A floor-standing wafer dryer rolls on castors and is then raised on levelling feet; at each front corner one part must carry an M12 castor stem with a locking patch and an M12 levelling foot under the frame's bottom rail, a 25 mm square stainless tube. Both axes lie 8 mm inboard of the rail's inner face, the foot 95 mm and the castor 165 mm behind the rail's front end, and the foot's stem must be free to rise past the rail. On an uneven floor one castor may take 950 N, with its wheel trailing 18 mm to any side; the floor may be wet, and 300 parts are made a year.

With the stems beside the rail, the part becomes a flat plate welded under it, 52 × 110 × 12 mm, laser-cut from 304 stainless steel. A 12 mm stem on an axis 8 mm from the rail clears it by 2 mm, so the foot can be screwed up past the rail.

The two holes, 70 mm apart, are tapped M12 right through. The 12 mm thickness gives each stem a thread as long as its diameter, and the locking patch keeps the castor from unscrewing as it swivels, so it needs no nut above the plate.

Bending is mild. With the wheel swung inward, 950 N acts 8 + 18 = 26 mm from the rail's edge. Even if only the 40 mm of plate round the castor's hole carried it, 24,700 N mm over (40 − 12) × 12² / 6 = 672 mm³ would be 37 MPa.

The plate overlaps the rail by 18 mm. That leaves 7 mm of the rail's underside free along the outer edge for a fillet weld.

CAD program (FreeCAD, mm):

```python
"""Foot plate. Origin in the middle of its underside, y to the rear.
FOOT_Y and CASTOR_Y give the front and rear axes from the cabinet's front, which lies 15 ahead of the rail's front end."""

import FreeCAD as App
import Part
from FreeCAD import Vector

FOOT_Y = (110, 600)
CASTOR_Y = (180, 530)
SOLE_W = 52
SOLE_L = 110
SOLE_T = 12
SOLE_HOLES = [(0, s * (CASTOR_Y[0] - FOOT_Y[0]) / 2) for s in (-1, 1)]
Z = Vector(0, 0, 1)


def drill(shape, points, along, diameter, depth):
    return shape.cut([Part.makeCylinder(diameter / 2, depth, Vector(*p, 0), along) for p in points])


plate = Part.makeBox(SOLE_W, SOLE_L, SOLE_T, Vector(-SOLE_W / 2, -SOLE_L / 2, 0))
corners = [e for e in plate.Edges if abs(e.tangentAt(e.FirstParameter).z) > 0.99]
plate = plate.makeFillet(6, corners)
result = drill(plate, SOLE_HOLES, Z, 12, SOLE_T)

Part.show(result)
```
